Two cranks, one each side, raise the camera arm of a sewer crawler. Each sits on a shaft's hexagon, 9.92 mm across flats, which runs from 32 to 45.8 mm off the crawler's middle plane. A bearing cap ends at 31.5 and a bush begins at 46.

At 186 mm from the shaft the crank is pinned to the arm. A corner of the hexagon points to that pin. The arm's lug there is 6 mm thick, centred at 38 mm, with a 6 mm pin. It reaches 25 mm from the pin and turns 98 degrees against the crank.

There must be no slop on the hexagon, since any play is magnified at the camera. Peak shaft torque is 30 N m, and a single crank may have to bear it. Expect grit, sewage and knocks. Make 480 a year.

Slop at the hexagon decides the hub. The bore is 10 mm across flats, so the crank slides on, and a 1 mm slit behind it is drawn shut by an M3 screw 8.6 mm from the shaft's centre.

The crank is milled from 6061, 12 mm thick, which fills the space from 32 to 44 mm. Its hexagon has sharp corners, so that is broached. It tapers from 19 mm high at the hub to 17 at the tip. The hub is the weakest section because the hexagon removes its middle: 30 N m there would give about 49 MPa if the hub were closed, but the screw only pulls its slit halves together and doesn't make them one beam. With the screw loose, the hexagon spreads the two 4.5 mm strips above and below it, and can bend one with up to 30,000 / 40.5 mm³ = 740 MPa, far past the 275 MPa or so at which 6061-T6 yields. So the screw is put in with threadlocker. It must also be strong: in that worst case a strip bears 275 × 40.5 = 11,100 N mm before it yields, and the screw has to hold the other 18,900 N mm with 18,900 / 8.6 = 2,200 N. A stainless M3 of class 70 yields at 450 × 5.03 = 2,260 N, which leaves nothing for knocks, so the screw must be of class 80, which yields at 3,020 N. Even then the strip is at its limit when one crank bears the whole peak.

The tip is forked, so the pin is held on both sides of the lug and doesn't bend the crank sideways. The slot is 6.4 mm wide and starts 28 mm before the pin, which clears the lug through its whole swing. Each cheek is 2.8 mm thick. At the slot's root the peak force of 161 N bends them with 161 × 28 / 270 mm³ = 17 MPa.

The part in build123d (millimetres):

```python
"""Crank. The origin lies on the shaft's axis at mid-thickness, 38 mm off the crawler's middle plane; x points to the arm's pin."""

import math
from copy import deepcopy
from build123d import *

CRANK = 186
CRANK_THICK = 12
CRANK_TAIL = 13
CRANK_ROOT = 19
CRANK_TIP = 17
CRANK_HEX = 10
CRANK_CLAMP = 8.6
ARM_WALL = 6
CLEARANCE = {1.6: 1.8, 2: 2.4, 2.5: 2.9, 3: 3.4, 4: 4.5, 5: 5.5, 6: 6.6}
COUNTERBORE = {2.5: 5.3, 3: 6.4}  # for ISO 4762 heads, which get more room than their shanks
Y = Vector(0, 1, 0)
Z = Vector(0, 0, 1)
CUT = Mode.SUBTRACT


def at(point, way=Z, across=None):
    return Location(Plane(origin=point, x_dir=across, z_dir=way))


def outline(plane, corners):
    """A sketch through corners (u, v); a third number rounds that corner."""
    with BuildSketch(plane) as sketch:
        Polygon(*[c[:2] for c in corners], align=None)
        for corner in corners:
            if len(corner) > 2:
                fillet(sketch.vertices().sort_by_distance((*corner[:2], 0))[0], corner[2])
    return sketch.sketch


def prism(plane, corners, amount, mode=Mode.ADD):
    extrude(outline(plane, corners), amount, dir=plane.z_dir, mode=mode)


def spun(profile):
    """The solid that a profile of (radius, z) sweeps about z."""
    corners = [p for p, q in zip(profile, profile[1:] + profile[:1]) if math.dist(p, q) > 1e-6]
    return Solid.revolve(Face(Wire.make_polygon([(r, 0, z) for r, z in corners])), 360, Axis.Z)


def holes(points, way, steps, lead=0.0, point=180):
    """Stepped holes into a face that looks along way: (diameter, depth) from the mouth down, a lead-in, and the drill's point angle."""
    wall, above = [], 0
    for d, depth in steps:
        wall += [(d / 2, -above), (d / 2, -depth)]
        above = depth
    wall[:1] = [(wall[0][0] + lead, 0), (wall[0][0], -lead)]
    cutter = spun([(0, 0), *wall, (0, -above - wall[-1][0] * math.tan(math.radians(90 - point / 2)))])
    add([at(p, way) * deepcopy(cutter) for p in points], mode=CUT)


with BuildPart() as crank:
    prism(Plane.XY.offset(-CRANK_THICK / 2), [(-CRANK_TAIL, -CRANK_ROOT / 2, 3), (14, -CRANK_ROOT / 2), (CRANK - 30, -CRANK_TIP / 2), (CRANK + 8, -CRANK_TIP / 2, 7.5),
                                              (CRANK + 8, CRANK_TIP / 2, 7.5), (CRANK - 30, CRANK_TIP / 2), (14, CRANK_ROOT / 2), (-CRANK_TAIL, CRANK_ROOT / 2, 3)], CRANK_THICK)
    with BuildSketch():
        RegularPolygon(CRANK_HEX / 2, 6, major_radius=False)
        with Locations((-CRANK_TAIL, 0)):
            Rectangle(2 * CRANK_TAIL, 1)
    extrude(amount=CRANK_THICK, both=True, mode=CUT)
    with BuildSketch(Plane.XZ):
        with Locations((CRANK, 0)):
            SlotOverall(56, ARM_WALL + 0.4)
    extrude(amount=CRANK_ROOT, both=True, mode=CUT)
    holes([(CRANK, 0, CRANK_THICK / 2)], Z, [(6, CRANK_THICK)])
    holes([(-CRANK_CLAMP, CRANK_ROOT / 2, 0)], Y, [(COUNTERBORE[3], 2), (CLEARANCE[3], CRANK_ROOT / 2), (3, CRANK_ROOT)])

result = crank.part
```
